- Horizontal board that ties the two sides of an instrument tower together. The same piece is used at three levels, with undersides 416, 522 and 810 mm above the worktop.
- The sides are 278 mm apart, with upright grain. Their slots are 6 mm deep, start 8 mm behind the front edge with round corners and run out at the rear.
- A back panel lies 304 mm behind the front.
- A drawer needs 76 mm of height between the lowest board and the middle one.
- The top one backs a cornice glued across its front edge.
- Doors close under two of them. A half-lifted door can push up with its tail, at about 100 N.
- Indoor humidity varies from 30 to 75 %.
- Three to a tower, 300 a year.

The levels give the thickness: 522 - 416 - 76 leaves 30 mm. One thickness serves all three places, and at the top it gives the cornice a broad glue face. The 100 N from a door's tail is slight for such a section.

I use solid oak with the grain running from side to side. The board then swells in depth, as the tower's sides do, and can be glued along the whole slot without splitting.

It is 290 mm long, 6 mm into each side, and 304 mm deep, up to the back panel. The front corners are cut back 16 mm. That is 8 mm more than the slot's start, so the slot's round corners stay clear and a square shoulder covers them.

CAD program (FreeCAD, mm):

```python
"""Divider."""

import FreeCAD as App
import Part
from FreeCAD import Vector

WIDTH, BAY = 800, 500  # the whole case, and its deep left part
TOWER_DEPTH = 310
SIDE = 22
OPENING = WIDTH - SIDE - BAY
HOUSING = 6
SHOULDER = 16
CORNER = 4
PLY = 6
DIVIDER = 30


def housed(span, depth, thickness):
    """A board between two sides, from its front at y = 0; its tenons are shouldered at the front."""
    length = span + 2 * HOUSING
    board = Part.makeBox(length, depth, thickness, Vector(-length / 2, 0, 0))
    for way in (-1, 1):
        x = way * (span + SHOULDER) / 2
        shoulder = Part.makeBox(
            SHOULDER, 2 * SHOULDER, thickness, Vector(x - SHOULDER / 2, -SHOULDER, 0)
        )
        upright = [e for e in shoulder.Edges if abs(e.tangentAt(e.FirstParameter).z) > 0.99]
        board = board.cut(shoulder.makeFillet(CORNER, upright))
    return board


front = 0
thickness = DIVIDER

result = housed(OPENING, TOWER_DEPTH - front - PLY, thickness)
Part.show(result)
```
